Rear tyre for a 29 kg robotic mower that climbs 35 degree slopes on wet grass. It must never need air.

- The axle stands 114 mm above the ground. The tyre may be up to 75 mm wide, measured inward from the wheel's outer plane.
- Rim seat: 178 mm across at depth 69 mm, narrowing to 176.8 mm at depth 13.5 mm, where the rim's flat face lies.
- Ten keys on the seat, every 36 degrees, run from depth 69 to 17 mm. They are 5 mm wide and stand 2.2 mm proud at the inner end, 3.6 and 2.1 mm at the outer.
- A trim ring, 175.2 mm across, is screwed to the rim's face. Under its edge it leaves a gap 2.6 mm high, outside a radius of 83.6 mm.
- Loads: 71 N in normal use, up to 18 N·m of drive torque.
- Sun, mud, stones, frost.
- Quantity: 80,000 a year.

Grip without air points to a solid tyre with deep lugs, pressed and cured in natural rubber.

The body is 14 mm thick and carries lugs 11 mm high, which brings the radius to 114 mm. There are 36 rows. Each covers about two thirds of the 69 mm width, from alternate sides, so the lugs overlap in the middle and the wheel runs smoothly. A lug narrows from 10.4 mm at its foot to 3.6 mm at its crest, so it bites, sheds mud and leaves the mould. Two grooves, 5 mm wide, part the lugs.

The bore is 0.3 mm smaller in radius than the seat, so the tyre grips when pressed on. Ten keyways take the torque: 18 N·m / 0.089 m / 10 = 20 N each, about 0.2 MPa on the rubber.

A 3 mm lip lies on the rim's face. The trim ring squeezes it to 2.6 mm, so the tyre can't walk off sideways.

CAD program (CadQuery, mm):

```python
"""Rear tyre."""

import cadquery as cq

REAR = dict(radius=114, width=69)
LUG_ROWS, LUG_HEIGHT, TYRE_DEPTH, SPOKES = 36, 11, 25, 5
WEB_Z, WEB, TYRE_LIP = -17, 3.5, 3


def turned(profile):
    """A solid of revolution about z from its (radius, z) outline."""
    return cq.Workplane("XZ").polyline(profile).close().revolve(360, (0, 0), (0, 1))


def rim_keys(size):
    seat = size["radius"] - TYRE_DEPTH
    return (
        cq.Workplane("XY", origin=(0, 0, -size["width"]))
        .polarArray(seat - 0.3, 0, 360, 2 * SPOKES)
        .rect(5, 5)
        .extrude(WEB_Z + size["width"], taper=0.75)
    )


def tread_grooves(size, beyond=2):
    """Two rings that part the lugs."""
    return [tube(2 * (size["radius"] + beyond), 2 * (size["radius"] - 7), 5, -size["width"] * at - 2.5) for at in (0.27, 0.73)]


def tube(outside, bore, length, z=0):
    return cq.Workplane("XY", origin=(0, 0, z)).circle(outside / 2).circle(bore / 2).extrude(length)


size = REAR

radius, width = size["radius"], size["width"]
tread, seat, face = radius - LUG_HEIGHT, radius - TYRE_DEPTH, WEB_Z + WEB
section = [(tread - 1, -5.5), (radius, -1.8), (radius, 1.8), (tread - 1, 5.5)]
crown = (
    cq.Workplane("XZ")
    .polyline([(tread - 2, 0), (tread + 1, 0), (radius + 1, -2.5), (radius + 1, 2.5 - width), (tread + 1, -width), (tread - 2, -width)])
    .close()
    .extrude(8, both=True)
)
rows = [
    cq.Workplane("XY", origin=(0, 0, -b * width)).polyline(section).close().extrude((b - a) * width).intersect(crown).cut(groove)
    for (a, b), groove in zip(((0, 0.68), (0.32, 1)), tread_grooves(size))
]

# The lip lies on the rim's face, under the trim ring
body = turned([(seat - 0.3, -width), (tread, -width), (tread, 0), (seat - 0.8, 0), (seat - 0.8, face + TYRE_LIP), (seat - 5, face + TYRE_LIP),
               (seat - 5, face), (seat - 0.9, face)])
for k in range(LUG_ROWS):
    body = body.union(rows[k % 2].rotate((0, 0, 0), (0, 0, 1), 360 * k / LUG_ROWS))

result = body.cut(rim_keys(size))
```
